Please design the base plate of a 43 kg indoor robot; we build 150 a year. Heights are from the floor, x to the side and y fore and aft from the middle.

- Two sprung wheel drives, each 144 mm long in y, hang over the middle. They reach down to 50 mm at full droop. Their 12 mm guide rods stand at (±129, ±59), with their ends at 37 mm.
- Tyres, 32 mm wide and 170 mm across, run at x = ±166.
- Two bars, 164 × 50 × 40 mm, carry the support wheels. Their tops are at 64 mm, with M5 screws from below at (±50, ±147).
- The support wheels, 75 × 26 mm, are centred at (±98, ±147), axles 37.5 mm up.
- Six M6 posts for the upper body stand at (±112, ±102) and (±48, 178).
- The surrounding tub is rounded below; at 64 mm up it is 211 mm in radius inside. Four forks in it slide onto the plate's edge, at (±71, ±185).
- On top, with M4 screws from above into threads in the plate: battery tray and strap at (±75, -108) and (±75, -155), battery gate at (±26, -186), wheel driver at (±69, 130) and dock panel at (±14, 180).
- Also on top, with M4 screws from below through the plate: fuse box at (-135, -129) and (-135, -101), brake terminal at (-135, 101) and (-135, 129), charge diode at (138, 112) and tub socket at (142, -118).

Worst load: 420 N on one tyre, passed on by its two rods.

The drives hang down to 50 mm while the bars need a seat at 64 mm, so no flat plate serves both. I bend one 6 mm steel plate into a trough: its floor's top is at 39 mm and its wings' undersides at 64 mm. The trough is 152 mm wide inside, 4 mm clear of the drives at each end.

With 420 N on one tyre, each rod brings 210 N, 46 mm from the next post. Counted on a strip 64 mm wide, 210 × 46 / (64 × 6² / 6) gives 25 MPa. The tyre's overhang of 37 mm adds about 20 MPa, still far below yield. Six millimetres also gives the M5 threads enough depth.

The outline is a 198 mm radius disc with bays for tyres and support wheels, 3 mm clear beside the latter. It is laser cut and bent; small holes are drilled in a jig. Seats 12 mm across and 2 mm deep are milled after bending, so that the rods stand where the drives need them. Zinc plating protects it.

The part in CadQuery (millimetres):

```python
"""Chassis."""

import cadquery as cq

BASE_R = 229
CHASSIS_T = 6
CHASSIS_R, FLOOR_Z, WING_Z, STEP_Y, WHEEL_BAY_X, WHEEL_BAY_Y = 198, 39, 70, 79, 146, 92
OMNI_X = 98
OMNI_Y = 147
OMNI_W = 26
OMNI_GAP = 3
OMNI_BAY_Y = 116
BEAM_SCREW_X = 50
GATE_SCREW_AT = (26, -186)
FUSE_BOX_AT = (-135, -115)
FUSE_BOX_SCREW_Y = 14
DIODE_AT = (138, 112)
TUB_SOCKET_AT = (142, -118)
BRAKE_TERMINAL_AT = (-135, 115)
UNIT_EAR = 13
STRAP_SCREW_X = 75
STRAP_SCREW_YS = (-108, -155)
DRIVER_W = 124
DRIVER_Y = 130
STANDOFF_AT = [(112, -102), (112, 102), (48, 178)]
DOCK_SCREW_AT = (14, 180)
ROD_X = 129
ROD_Y = 59
ROD_D = 12
ROD_FOOT = 2
SIDES = (1, -1)
CLEAR = {3: 3.4, 4: 4.5, 5: 5.5, 6: 6.6}


def both(*points):
    """Points, and their mirror images across the robot's middle."""
    return [(side * x, *rest) for x, *rest in points for side in SIDES]


def corners(x, y):
    return both((x, -y), (x, y))


def shifted(points, *rises):
    return [(x, y + rise) for rise in rises for x, y in points]


def ear_holes(width, x=0, y=0):
    """Of a unit of that width which stands at x, y."""
    return [(x + side * (width / 2 + UNIT_EAR - 6), y) for side in SIDES]


BEAM_BOLTS = corners(BEAM_SCREW_X, OMNI_Y)
RODS = corners(ROD_X, ROD_Y)
STANDOFFS = both(*STANDOFF_AT)
STRAP_BOLTS = both(*[(STRAP_SCREW_X, y) for y in STRAP_SCREW_YS])
DRIVER_BOLTS = ear_holes(DRIVER_W, 0, DRIVER_Y)
GATE_BOLTS, DOCK_BOLTS = both(GATE_SCREW_AT), both(DOCK_SCREW_AT)
FUSE_BOLTS = [*shifted([FUSE_BOX_AT, BRAKE_TERMINAL_AT], -FUSE_BOX_SCREW_Y, FUSE_BOX_SCREW_Y), DIODE_AT, TUB_SOCKET_AT]

# the bent sheet: a floor between two raised wings
inner, outer = STEP_Y - CHASSIS_T / 2, STEP_Y + CHASSIS_T / 2
floor, wing = FLOOR_Z - CHASSIS_T, WING_Z - CHASSIS_T
sheet = (
    cq.Workplane("YZ")
    .polyline([
        (-BASE_R, WING_Z), (-inner, WING_Z), (-inner, FLOOR_Z), (inner, FLOOR_Z), (inner, WING_Z), (BASE_R, WING_Z),
        (BASE_R, wing), (outer, wing), (outer, floor), (-outer, floor), (-outer, wing), (-BASE_R, wing),
    ])
    .close()
    .extrude(BASE_R, both=True)
)
# square bends, inside and outside
sheet = (
    sheet.edges("|X")
    .edges(cq.selectors.BoxSelector((-1, -outer - 1, FLOOR_Z - 1), (1, outer + 1, wing + 1)))
    .fillet(CHASSIS_T)
)
sheet = sheet.edges("|X").edges(">Z or <Z").edges("not(<Y or >Y)").fillet(2 * CHASSIS_T)

wheel_bays = (
    cq.Workplane("XY")
    .pushPoints(both(((WHEEL_BAY_X + BASE_R) / 2, 0)))
    .rect(BASE_R - WHEEL_BAY_X, 2 * WHEEL_BAY_Y)
    .extrude(WING_Z)
    .edges("|Z")
    .fillet(5)
)
omni_bays = (
    cq.Workplane("XY")
    .pushPoints(corners(OMNI_X, (OMNI_BAY_Y + BASE_R) / 2))
    .rect(OMNI_W + 2 * OMNI_GAP, BASE_R - OMNI_BAY_Y)
    .extrude(WING_Z)
    .edges("|Z")
    .fillet(4)
)
outline = cq.Workplane("XY").circle(CHASSIS_R).extrude(WING_Z)
chassis = sheet.intersect(outline).cut(wheel_bays).cut(omni_bays)

chassis = (
    chassis.copyWorkplane(cq.Workplane("XY", origin=(0, 0, FLOOR_Z)))
    .pushPoints(RODS)
    .cboreHole(CLEAR[6], ROD_D, ROD_FOOT, CHASSIS_T)
)
for bolts, d in (
    (STANDOFFS, CLEAR[6]),
    (FUSE_BOLTS, CLEAR[4]),
    (STRAP_BOLTS + GATE_BOLTS + DOCK_BOLTS + DRIVER_BOLTS, 4),
    (BEAM_BOLTS, 5),
):
    chassis = (
        chassis.copyWorkplane(cq.Workplane("XY", origin=(0, 0, WING_Z)))
        .pushPoints(bolts)
        .hole(d, CHASSIS_T)
    )

result = chassis
```
